This box keeps a pool robot's electrics dry at 5 m; 60,000 a year. Millimetres: x back from the front axle, y from the middle, z from the pool floor.
- Cover: at z 118, on a 3 mm cord; 3.5 screws at x −0.2/131.2, y ±20/60/100, and x 40/82, y ±123.2.
- Gearmotor: 38 across, 42 at its gearbox, along y at x 34.1, z 88.1; its 14 mm nose starts at y 110. The 8 mm shaft leaves through a 16 × 5 seal. Foot screws (3.5) at x 64, y 66/100, z 66.
- Pump motor: 63 across, hangs from the cover at x 88 to z 31.
- Board: 80 × 66, on 2.9 screws at x 37/107, y −103/−47, z 74.
- Desiccant: 20 × 36 × 28.
- Hull: 3.5 screws at x 64/98, y ±129, z 34; floor at z 23.

A 74 mm brush turns at x −21, z 36. Air held low upsets the robot's balance.

At 5 m the water presses with 49 kPa. The worst flat is the rear wall, 89 mm high inside. Taken as a long clamped strip 3 mm thick, it sees 0.5 × 0.049 × 89² / 9 = 22 MPa, which suits PP with 30% glass.

Only the pump motor needs the full depth. The floor drops to z 26 in a well round it and steps up to z 62 under the board and z 50 under the gearmotor, so little air sits low. The front is cut back to clear the brush.

The cord lies in a groove 2.3 mm deep, which squeezes it by 23%, and all sixteen screws stand outside it, so none can leak.

The gearmotor's nose and the shaft seal must share one axis. One core forms the 14.05 mm bore and the 16 mm seal seat together. A cradle rib supports the motor's body behind its foot, and four gusseted legs reach down to the hull's screws.

The model, in CadQuery:

```python
"""Motor box."""

from math import cos, pi, radians, sin, tan
import cadquery as cq

DRAFT = 0.6
SMALL, MEDIUM = 2.9, 3.5  # thread-forming screws
PILOT = {SMALL: 2.3, MEDIUM: 2.8}
CLEAR = {SMALL: 3.3, MEDIUM: 4.0}
BOSS = {SMALL: 6.6, MEDIUM: 7.6}
TRACK_PITCH = 10.18
FRONT_TEETH = 40
BELT, CLEAT = 2.4, 3.2
FRONT_R = FRONT_TEETH * TRACK_PITCH / (2 * pi)
FRONT_Z = FRONT_R + BELT / 2 + CLEAT
MODULE = 2
RING_TEETH = 53
PINION_TEETH = 14
CENTRES = MODULE * (RING_TEETH - PINION_TEETH) / 2
DRIVE_ANGLE = 29
DRIVE_X, DRIVE_Z = CENTRES * cos(radians(DRIVE_ANGLE)), FRONT_Z + CENTRES * sin(radians(DRIVE_ANGLE))
BOX_FRONT, BOX_REAR, BOX_HALF, BOX_FLOOR, BOX_TOP, BOX_WALL = 7, 124, 116, 26, 118, 3
BOX_MIDDLE = (BOX_FRONT + BOX_REAR) / 2
BOARD_STEP, GEARMOTOR_STEP, WELL_LEFT, WELL_RIGHT = 62, 50, -44, 38
BOX_LUG = 7.2  # from the box's wall to its screws
BOX_END_SCREWS = [(x, s * (BOX_HALF + BOX_LUG)) for x in (40, 82) for s in (-1, 1)]
BOX_SIDE_SCREWS = [(x, y) for x in (BOX_FRONT - BOX_LUG, BOX_REAR + BOX_LUG) for y in range(-100, 101, 40)]
BOX_SCREWS = BOX_SIDE_SCREWS + BOX_END_SCREWS
BOX_BOSS = 15  # how deep its screw bosses run
BOX_FEET, FOOT_Z = [(x, s * 129) for x in (64, 98) for s in (-1, 1)], 34
GROOVE_WIDE = 3.8
GROOVE_DEEP = 2.3
SEAL_D = 16
SEAL_HIGH = 5
GEARBOX_FACE = 110
GEARMOTOR_FOOT = GEARMOTOR_STEP + 16
GEARMOTOR_SCREWS = [(64, 66), (64, 100)]
GEARMOTOR_D, GEARMOTOR_CRADLE, NOSE_D, NOSE_FIT = 38, 46, 14, 0.05  # its nose centres it in the bore behind the seal
BOARD_AT = (72, -75, BOARD_STEP + 12)
BOARD_HOLE = (35, 28)
DESICCANT_AT = (43, -14)
BOX_RIM = 4.6  # how far the flange stands out
DRIVE_SEAL_Y = BOX_HALF + 1
BOARD_SCREWS = [(BOARD_AT[0] + u * BOARD_HOLE[0], BOARD_AT[1] + v * BOARD_HOLE[1]) for u in (-1, 1) for v in (-1, 1)]


def lean(height, draft=DRAFT):
    return abs(height) * tan(radians(draft))


def block(plane, centre, width, height, r, length, draft=DRAFT):
    """A rectangle with rounded corners, drawn along the plane's normal and narrowing on its way by the draft."""
    face = cq.Sketch().rect(width, height)
    if r:
        face = face.vertices().fillet(r)
    return cq.Workplane(plane, origin=centre).placeSketch(face).extrude(length, taper=draft)


def prism(plane, origin, corners, length, grow=0.0):
    """A prism through counterclockwise corners (x, y) or (x, y, radius), moved outward by grow."""
    spots = [cq.Vector(*c[:2]) for c in corners]
    points, rounds = [], []
    for k, p in enumerate(spots):
        u, v = (p - spots[k - 1]).normalized(), (spots[(k + 1) % len(spots)] - p).normalized()
        p = p + cq.Vector(u.y + v.y, -u.x - v.x) * (grow / (1 + u.dot(v)))
        points.append((p.x, p.y))
        if len(corners[k]) > 2:
            rounds.append((p, corners[k][2] + (grow if u.cross(v).z > 0 else -grow)))
    base = cq.Workplane(plane, origin=origin)
    solid = base.polyline(points).close().extrude(length)
    for p, r in rounds:
        middle = base.plane.toWorldCoords((p.x, p.y, length / 2))
        solid = solid.edges(cq.selectors.NearestToPointSelector(middle.toTuple())).fillet(r)
    return solid


def pegs(spots, start, end, d, draft=DRAFT):
    """Rounds of diameter d at start that narrow toward end by the draft."""
    long = abs(end - start)
    way = cq.Vector(0, 0, 1 if end > start else -1)
    cone = cq.Solid.makeCone(d / 2, d / 2 - lean(long, draft), long, cq.Vector(0, 0, start), way)
    return cq.Workplane("XY").pushPoints(spots).eachpoint(lambda loc: cone.moved(loc))


def bosses(spots, tip, root, screw):
    return pegs(spots, tip, root, BOSS[screw], -DRAFT)


def pilots(spots, mouth, end, screw):
    """The screws' core holes, with their lead-ins."""
    way = 1 if end > mouth else -1
    cores = pegs(spots, mouth, end, PILOT[screw] + 0.1, 0.55)
    return cores.add(pegs(spots, mouth, mouth + way * 0.6, PILOT[screw] + 0.8, 40))


def rib(x0, x1, y, root, tip, thick):
    """A straight rib along x, of that thickness at its tip."""
    more = 2 * lean(tip - root)
    return block("XY", ((x0 + x1) / 2, y, root), abs(x1 - x0) + more, thick + more, 0, tip - root)


def box_plan(start, end, grow=0.0, draft=0.0):
    """The box's plan, moved outward by grow and drawn from start to end."""
    width, height = BOX_REAR - BOX_FRONT + 2 * grow, 2 * (BOX_HALF + grow)
    return block("XY", (BOX_MIDDLE, 0, start), width, height, 10 + grow, end - start, draft)


def box_body(grow=0.0):
    """The motor box, cut back in front to clear the brush, with a well for the pump motor."""
    side = [(-12, 95), (23.5, 60, 8), (25, BOX_FLOOR - 9), (140, BOX_FLOOR - 9), (140, 140), (-12, 140)]
    floor = [(-140, BOARD_STEP), (WELL_LEFT, BOARD_STEP, 1), (WELL_LEFT + 0.7, BOX_FLOOR, 5), (WELL_RIGHT - 0.5, BOX_FLOOR, 5),
             (WELL_RIGHT, GEARMOTOR_STEP, 1), (140, GEARMOTOR_STEP), (140, 150), (-140, 150)]
    return (
        box_plan(BOX_TOP + (2 if grow < 0 else 0), BOX_FLOOR - 5, grow, DRAFT)
        .intersect(prism("XZ", (0, 250, 0), side, 500, grow))
        .intersect(prism("YZ", (-50, 0, 0), floor, 250, grow))
    )


def box_flange(z, high):
    """The outline that the box and its cover share, with a lug for each screw."""
    across = (
        cq.Workplane("XY", origin=(0, 0, z))
        .pushPoints([(BOX_MIDDLE, y) for y in range(-100, 101, 40)])
        .rect(BOX_REAR - BOX_FRONT + 2 * BOX_LUG + 8.8, 8.8)
        .extrude(high)
        .edges("|Z")
        .fillet(4)
    )
    along = (
        cq.Workplane("XY", origin=(0, 0, z))
        .pushPoints([(x, 0) for x in (40, 82)])
        .rect(8.8, 2 * (BOX_HALF + BOX_LUG) + 8.8)
        .extrude(high)
        .edges("|Z")
        .fillet(4)
    )
    return box_plan(z, z + high, BOX_RIM).union(across).union(along)


def box_foot(x, y):
    """A gusseted leg under the box's end."""
    s, top = 1 if y > 0 else -1, BOARD_STEP + 8
    root, tip = s * (BOX_HALF - 2), y + s * 6
    long, high = abs(tip - root), top - FOOT_Z
    channel = block("XZ", (x, root, FOOT_Z + high / 2), 16, high, 1, -s * long)
    channel = channel.cut(block("XZ", (x, tip, FOOT_Z + 3 + high / 2), 11, high, 0, s * long))
    gusset = (
        cq.Workplane("YZ", origin=(x - 9, 0, 0))
        .polyline([(root + 3 * s, top + 1), (tip + s, top + 1), (tip + s, FOOT_Z + 7)])
        .close()
        .extrude(18)
    )
    slot = (
        cq.Workplane("XY", origin=(x, y + s * 4, FOOT_Z - 1))
        .slot2D(8 + CLEAR[MEDIUM], CLEAR[MEDIUM], 90)
        .extrude(6)
    )
    plate = rib(x - 8.2, x + 8.2, root, (GEARMOTOR_STEP if y > 0 else BOARD_STEP) + 1, FOOT_Z, 2.6)
    return channel.cut(gusset).union(plate).cut(slot)


def drive_seal_seat():
    """One core forms the bore for the gearmotor's nose and the seal's seat with its lead-in, so that they run true."""
    nose, seat, mouth = (NOSE_D + NOSE_FIT) / 2, SEAL_D / 2, DRIVE_SEAL_Y + SEAL_HIGH
    bore = [(0, BOX_HALF - 6), (nose, BOX_HALF - 6), (nose, DRIVE_SEAL_Y), (seat, DRIVE_SEAL_Y), (seat, mouth - 0.5),
            (seat + 0.4, mouth + 0.5), (seat + 0.4, BOX_HALF + 30), (0, BOX_HALF + 30)]
    return cq.Workplane("XY", origin=(DRIVE_X, 0, DRIVE_Z)).polyline(bore).close().revolve(360, (0, 0, 0), (0, 1, 0))


floor, left, right = (z + BOX_WALL for z in (BOX_FLOOR, BOARD_STEP, GEARMOTOR_STEP))
foot = BOX_TOP - BOX_BOSS

# The shell, with its flange, screw bosses and feet
box = box_body().union(box_flange(BOX_TOP - 3, 3))
box = box.union(box_plan(BOX_TOP - 3, BOX_TOP - 4.4, 3.4, DRAFT))
box = box.union(bosses(BOX_SIDE_SCREWS, foot, BOX_TOP - 3, MEDIUM))
for x, y in BOX_SIDE_SCREWS:
    box = box.union(rib(x, min(max(x, BOX_FRONT + 2), BOX_REAR - 2), y, BOX_TOP - 3, foot + 1, 2))
for x, y in BOX_END_SCREWS:
    s = 1 if y > 0 else -1
    high, more = BOX_TOP - 2.5 - foot, 2 * lean(5)
    box = box.union(block("XZ", (x, s * (BOX_HALF - 2), foot + high / 2), 6.8 + more, high + more, 0, -s * (BOX_LUG + 5.4)))
for x, y in BOX_FEET:
    box = box.union(box_foot(x, y))
seal_end, seal_long = DRIVE_SEAL_Y + SEAL_HIGH + 0.5, SEAL_HIGH + 3.5
seal_r = (SEAL_D + 5.5) / 2
seal_boss = cq.Solid.makeCone(seal_r, seal_r + lean(seal_long), seal_long, cq.Vector(DRIVE_X, seal_end, DRIVE_Z), cq.Vector(0, -1, 0))
box = box.union(cq.Workplane(obj=seal_boss))
box = box.cut(box_body(-BOX_WALL))

# The gasket's groove
groove = box_plan(BOX_TOP, BOX_TOP - GROOVE_DEEP, 0.7 + GROOVE_WIDE / 2)
box = box.cut(groove.cut(box_plan(BOX_TOP, BOX_TOP - GROOVE_DEEP, 0.7 - GROOVE_WIDE / 2)))

# Mounts for the gearmotor, the board and the desiccant
box = box.union(bosses(GEARMOTOR_SCREWS, GEARMOTOR_FOOT, right, MEDIUM))
box = box.union(bosses(BOARD_SCREWS, BOARD_AT[2], left, SMALL))
gearmotor = cq.Workplane("XZ", origin=(DRIVE_X, GEARBOX_FACE, DRIVE_Z)).circle((GEARMOTOR_D + 0.1) / 2).extrude(GEARBOX_FACE)
cradle = rib(DRIVE_X - 12, DRIVE_X + 12, GEARMOTOR_CRADLE, right - 1, DRIVE_Z - 14, 2)
box = box.union(cradle.intersect(box_body(-BOX_WALL / 2)).cut(gearmotor))
x, y = DESICCANT_AT
tray = block("XY", (x, y, floor), 24, 40, 3, 12).cut(block("XY", (x, y, floor + 12), 20.4, 36.4, 1.5, -12))
box = box.union(tray)

# Screw holes and the drive's bore
box = box.cut(pilots(GEARMOTOR_SCREWS, GEARMOTOR_FOOT, right, MEDIUM))
box = box.cut(pilots(BOARD_SCREWS, BOARD_AT[2], left, SMALL))
box = box.cut(pilots(BOX_SCREWS, BOX_TOP, BOX_TOP - BOX_BOSS - 1, MEDIUM))
box = box.cut(drive_seal_seat())

result = box
```
